A delivery robot's frame stands on two lengthwise members, 80 mm either side of the centreline. Design that member. Its axis is 55 mm above the floor; lengths count from the middle, rear positive.

Requirements:
- Two 30 mm square crossbars butt against its inner side, 15 from the axis, at ±265. Two posts stand on it, 15 above the axis, at ±150. All have M8 threads in their ends, 24 deep.
- A suspension pin's M8 thread, 22 deep, starts 16 outboard of the axis, at +60. The pin brings 365 N upward and a tilting moment of about 36 N m, shared with a plate on the outer side.
- Ribs of the bumper lip stand at ±280.2 and must land on the member's ends.
- Brackets, floor plate and battery straps are screwed to the top, the underside and the outer side, at places that may still move.
- One part should serve left and right. 100 a year.

Things are screwed to three sides at places that aren't settled, so I use 30 x 30 profile with an 8 mm groove in each face; drilled tube would need a new hole for each change. It is sawn to 560 mm, which puts its ends 0.2 mm from the lip's ribs.

The joints are M8 x 40 bolts straight through the bar. Each has a 14 mm counterbore, 9.5 deep. The groove is only 8.2 wide at its mouth and 9 deep, so this lets the 13 mm head in and cuts it a flat seat. The heads end below the surface, so the floor plate lies flat over the posts' bolts. From that seat 19.5 mm of bolt reaches the crossbars and posts, and 18.5 the pin.

Heads sit outside for the crossbars, below for the posts and inside for the pin. Every hole is repeated at the opposite end. The pin uses one of its two, and a half turn makes the rail fit the other side.

The model, in FreeCAD:

```python
"""Lower rail, drawn upright: z runs along it from its middle, +x is its outer side and +y its underside."""

import FreeCAD as App
import Part
from FreeCAD import Vector

MODULE_HOLES = (400, 300)  # pitches of four M8 holes in the robot's deck; the posts stand in line with them
BAR, BAR_R, BAR_BORE, BAR_VOID_D, BAR_VOID_AT = 30, 2, 6.8, 4.2, 11.6
SLOT_W, SLOT_LIP, SLOT_ROOM, SLOT_STRAIGHT, SLOT_DEPTH, SLOT_FLOOR = 8.2, 2.1, 16.5, 5.1, 9, 8.7
BOLT_SINK_D, BOLT_SINK = 14, 9.5
RAIL_L, POST_Y = 560, MODULE_HOLES[1] / 2
TIE_Y = (RAIL_L - BAR) / 2
CLEAR = {3: 3.4, 4: 4.5, 5: 5.5, 6: 6.6, 8: 9}  # clearance holes
PIVOT_Y = 60
X, Y, Z = Vector(1, 0, 0), Vector(0, 1, 0), Vector(0, 0, 1)
BOTH = (1, -1)


def four(x, y):
    return [(sx * x, sy * y) for sy in BOTH for sx in BOTH]


def symmetric(half):
    """A closed outline from its right half."""
    return [*half, *[(-x, y) for x, y in reversed(half)]]


def bar_blank(length):
    h = BAR / 2
    low = -length / 2
    bar = Part.makeBox(BAR, BAR, length, Vector(-h, -h, low))
    corners = [e for e in bar.Edges if abs(e.CenterOfMass.z) < 0.001 and e.BoundBox.ZLength > length / 2]
    bar = bar.makeFillet(BAR_R, corners)

    points = symmetric([(SLOT_FLOOR / 2, h - SLOT_DEPTH), (SLOT_ROOM / 2, h - SLOT_STRAIGHT), (SLOT_ROOM / 2, h - SLOT_LIP), (SLOT_W / 2, h - SLOT_LIP), (SLOT_W / 2, h + 1)])
    wire = Part.makePolygon([Vector(x, y, low) for x, y in points + points[:1]])
    slot = Part.Face(wire).extrude(Z * length)
    for i in range(4):
        bar = bar.cut(slot.rotated(Vector(0, 0, 0), Z, 90 * i))

    bar = bar.cut(Part.makeCylinder(BAR_BORE / 2, length, Vector(0, 0, low)))
    for x, y in four(BAR_VOID_AT, BAR_VOID_AT):
        bar = bar.cut(Part.makeCylinder(BAR_VOID_D / 2, length, Vector(x, y, low)))
    return bar


# counterbored bolt holes: (side of the head, distance from the middle)
BOLTS = [(X, TIE_Y), (Y, POST_Y), (X * -1, PIVOT_Y)]


def frame_bar(length, bolts):
    bar = bar_blank(length)
    for s in BOTH:
        for side, at in bolts:
            start = side * (BAR / 2 + 1) + Z * (s * at)
            inward = side * -1
            bar = bar.cut(Part.makeCylinder(BOLT_SINK_D / 2, BOLT_SINK + 1, start, inward))
            bar = bar.cut(Part.makeCylinder(CLEAR[8] / 2, BAR + 2, start, inward))
    return bar.removeSplitter()


result = frame_bar(RAIL_L, BOLTS)
Part.show(result)
```
